This piece closes the rear of a desk drawer and keeps its two sides the right distance apart. The buyer screws it together at home. Datum: centre of the inner face, x across the drawer, y up.

- The drawer sides are 85 high and 12 thick, with inner faces at x = ±261.6. Screws of 3.5 x 35 come through them at y = -18 and 24, on a line 6 behind this piece's inner face.
- The drawer bottom, 4 thick, enters 5.5 deep at y = -32.
- The drawer holds 5 kg and is pushed shut by hand; the screws must not split the piece or pull out.
- Up to 6 mm behind the screw line is free within the length of the sides, and a further 6 may be used.
- Black; two per desk, 6,000 a year.

Everything hangs on four screws driven into the ends. MDF this thin tends to split there, so I use 12 mm plywood, whose crossed layers hold together. The screw line 6 mm behind the face is then the middle of the thickness.

The piece is 523.2 long, to fill the space between the sides, and 85 high to match them. It is routed, with edges rounded to 1 mm, and lacquered black.

A 35 mm screw through a 12 mm side reaches 23 in. The pilots are 2.5 across and 24 deep, so the point doesn't bottom out. The groove for the drawer bottom is 6 deep and 4.5 wide: 0.5 mm of play in each direction, so that the lacquered sheet slides in by hand. It runs right through to both ends, where the sides cover it.

CAD program (OpenSCAD, mm):

```openscad
// Drawer back.

$fn = 96;

WIDTH = 1200;
BOARD = 18;
EDGE_R = 1;
INNER_X = WIDTH / 2 - BOARD;
RUNNER_SPACE = 12.9; // before lacquer; the slide takes up 12.5 to 13
BOX_H = 85;
BOX_T = 12;
FLOOR_T = 4;
FLOOR_LEVEL = -32;
JOINT_LEVELS = [-18, 24];
GROOVE_DEPTH = 6;
GROOVE_PLAY = 0.5;
BOX_W = INNER_X - BOARD / 2 - 2 * RUNNER_SPACE;
BOX_INSIDE = BOX_W - 2 * BOX_T;
PILOT = [[3, 2], [3.5, 2.5], [4, 2.8]]; // drills for wood screws
BOX_SCREW_D = 3.5;
BOX_SCREW_L = 35;
BOTH = [-1, 1];
EPS = 0.01;

module ball(r) {
    rotate_extrude()
        intersection() {
            circle(r);
            translate([0, -r]) square([r, 2 * r]);
        }
}

// Centred in x and y, standing on z = 0, all edges rounded
module rounded_board(size, r) {
    hull()
        for (x = BOTH, y = BOTH, z = [r, size.z - r])
            translate([x * (size.x / 2 - r), y * (size.y / 2 - r), z])
                ball(r);
}

module groove(x, y, length, width) {
    translate([x - (length + width) / 2, y - width / 2, -GROOVE_DEPTH])
        cube([length + width, width, GROOVE_DEPTH + EPS]);
}

module bores(s) {
    for (y = JOINT_LEVELS)
        translate([s * BOX_INSIDE / 2, y, -BOX_T / 2])
            rotate([0, -s * 90, 0])
                translate([0, 0, -EPS])
                    cylinder(d = lookup(BOX_SCREW_D, PILOT),
                             h = BOX_SCREW_L - BOX_T + 1 + EPS);
}

module back() {
    difference() {
        translate([0, 0, -BOX_T])
            rounded_board([BOX_INSIDE, BOX_H, BOX_T], EDGE_R);
        groove(0, FLOOR_LEVEL, BOX_INSIDE, FLOOR_T + GROOVE_PLAY);
        for (s = BOTH) bores(s);
    }
}

back();
```
